Inside a robot's torso a crossbar of 20 mm square steel tube, 2 mm wall, carries both arms. Each end needs a face to which a shoulder stub can be bolted.

- Datum: the face toward the stub, centred on the crossbar's axis. The crossbar is cut to suit.
- The stub's foot is 80 mm across and 8 mm thick, with four 6.6 mm holes on a 38 mm circle, at 45 degrees to the vertical. Its screws are M6 x 16.
- A 5 mm dowel, 21 mm above the axis, reaches 6 mm in and sets the arm's angle.
- Worst load, with a guest leaning on the tray: 75 N m about the axis, 155 N downward and 17 N m of bending.
- Stay within the stub's foot.
- Quantity: 400 a year.

The plate has to join a steel tube, so it is steel too: a laser-cut disc, welded on, then tapped and reamed so that welding cannot pull the holes out of place.

Six millimetres of thickness gives the M6 screws one diameter of thread and the dowel its full depth. If the screws' friction failed, the stub would turn about the dowel by some half a degree, until a lower screw, 37 mm from the dowel, met the side of its 6.6 mm hole. Dowel and screw would then each hold 75 / 0.037 = 2,030 N. On 5 x 6 mm of plate that is 68 MPa, under a third of the yield strength.

The screws' ends come out 2 mm behind the plate. At 45 degrees they pass the tube's rounded corners with about 3.5 mm to spare. The disc is 68 mm across, which stays inside the stub's foot and gives the bending moment a wide base. An 8 mm hole in the middle lets hot air out of the tube while it is welded shut.

The part in CadQuery (millimetres):

```python
"""Shoulder plate."""

import cadquery as cq

STUB_PCD = 38
DOWEL_R = 21
SHOULDER_PLATE = (68, 6)

STUB_DOWEL = (0, DOWEL_R)

plate = (
    cq.Workplane("XY")
    .circle(SHOULDER_PLATE[0] / 2)
    .extrude(-SHOULDER_PLATE[1])
    .cut(
        cq.Workplane("XY")
        .polarArray(STUB_PCD / 2, 45, 360, 4)
        .circle(6 / 2)
        .extrude(-SHOULDER_PLATE[1])
    )
    .cut(cq.Workplane("XY").center(*STUB_DOWEL).circle(5 / 2).extrude(-SHOULDER_PLATE[1]))
    .cut(cq.Workplane("XY").circle(8 / 2).extrude(-SHOULDER_PLATE[1]))
)

result = plate
```
